- Job: a ring between the steel guard and the plastic handle of a water probe. It is the stop for the guard's rim and must not turn when the guard is tightened.
- Datum: the rear face of the stem's 26 mm boss, on the probe's axis. Distances run rearward.
- At 0: the boss face and the guard's rim (26 to 27.6 mm across) both bear on this part.
- Through it: the stem's spigot, 22.5 mm across.
- Behind: the handle's neck, 26 mm across, reaches from 2.3 to 11 mm; the handle's shoulder, 29 mm across, is at 11 mm.
- The handle has a channel running back from that shoulder: 9.5 mm wide at the shoulder and narrowing evenly to 8.8 mm, 34.8 mm long with a round end, floor 14.25 mm from the axis, cheeks 16.4 mm. Its first 2.8 mm are deeper, down to the neck. This part is bonded to the handle with epoxy.
- Load: 0.8 N m from the guard. A sideways knock adds up to 23 N per mm of rim on one side.
- Wet, 0 to 50 °C; 2,000 a year.

The channel in the handle is the obvious key, so I fill it with a finger in one piece with the ring. 0.8 N m at about 15 mm radius is 53 N on its side, which is little for a root 9.2 mm wide.

ABS, injection moulded, suits the shape: core and cavity part at the ring's rear face, except at the finger. Its front upper edge has a 2 mm round that stands 1.8 mm outside the ring, and a flat parting would lock it in the rear half, so there the parting line must follow the round. The outside is 30 mm at the rear and tapers forward, while the 26.3 mm bore opens rearward, so the wall stays near 1.75 mm. In front a 2 mm lip closes in to 22.8 mm. The boss bears on the lip, and the guard's rim presses on the wall behind it. 23 N/mm on the rim's 0.8 mm of contact is 29 MPa, which ABS bears in a knock.

The finger is 34.5 mm long. It narrows to 8.5 mm and thins from 2.4 to 1.7 mm, so it leaves the mould freely. For its first 2.5 mm it is 3.5 mm thick, less the round, and fills the deeper pocket. Its top lies 0.4 mm above the cheeks at the root and level with them at the tip.

The part in build123d (millimetres):

```python
"""Collar."""

from math import radians, tan
from build123d import *

DRAFT = 0.6  # on the ring's outside, its 26.3 mm bore and the finger; the lip's bore is straight
SLOPE = tan(radians(DRAFT))
COLLAR_D, COLLAR_L = 30, 11
COLLAR_BORE, LIP_BORE, LIP_T = 26.3, 22.8, 2
FINGER_L, FINGER_W, FINGER_TOP, FINGER_ROUND = 34.5, 9.2, 16.8, 2
FINGER_UNDER = 14.4
ROOT_L = 2.5
BASE = (Align.CENTER, Align.CENTER, Align.MIN)


def turned(*outline):
    """The solid that an outline of (diameter, z) sweeps about z; a third number rounds that corner."""
    with BuildPart() as part:
        with BuildSketch(Plane.XZ) as section:
            Polygon(*[(d / 2, z) for d, z, *_ in outline], align=None)
            for d, z, radius in (corner for corner in outline if len(corner) == 3):
                fillet(section.vertices().sort_by_distance((d / 2, z))[0], radius)
        revolve(axis=Axis.Z)
    return part.part


def drafted(d, length):
    """What a size has grown to after that length of draft on both sides."""
    return d + 2 * SLOPE * length


def finger_plan(play=0):
    """The finger's outline in the plane XZ, from its root at z = 0 to its round tip."""
    half, tip = FINGER_W / 2 + play, drafted(FINGER_W, -FINGER_L) / 2 + play
    end = FINGER_L + 2 * play - tip
    with BuildSketch() as plan:
        with BuildLine():
            Polyline((-tip, end), (-half, 0), (half, 0), (tip, end))
            ThreePointArc((tip, end), (0, end + tip), (-tip, end))
        make_face()
    return Plane.XZ * plan.sketch


def finger_blade():
    thin = SLOPE * FINGER_L
    with BuildPart() as finger:
        with BuildSketch(Plane.YZ) as side:
            Polygon((-FINGER_TOP, 0), (-LIP_BORE / 2, 0), (-LIP_BORE / 2, ROOT_L), (-FINGER_UNDER, ROOT_L),
                    (-FINGER_UNDER - thin, FINGER_L), (thin - FINGER_TOP, FINGER_L), align=None)
            fillet(side.vertices().sort_by(Axis.X)[0], FINGER_ROUND)
        extrude(amount=FINGER_W, both=True)
        extrude(finger_plan(), amount=FINGER_TOP + 1, dir=(0, -1, 0), mode=Mode.INTERSECT)
    return finger.part


with BuildPart() as collar:
    Cone(drafted(COLLAR_D, -COLLAR_L) / 2, COLLAR_D / 2, COLLAR_L, align=BASE)
    fillet(collar.edges().sort_by(Axis.Z)[0], 0.5)
    with Locations((0, 0, COLLAR_L)):
        add(finger_blade())
    deep = COLLAR_L + ROOT_L
    add(turned((0, 0), (LIP_BORE, 0), (LIP_BORE, LIP_T), (COLLAR_BORE, LIP_T, 0.4), (drafted(COLLAR_BORE, deep), deep), (0, deep)), mode=Mode.SUBTRACT)

result = collar.part
```
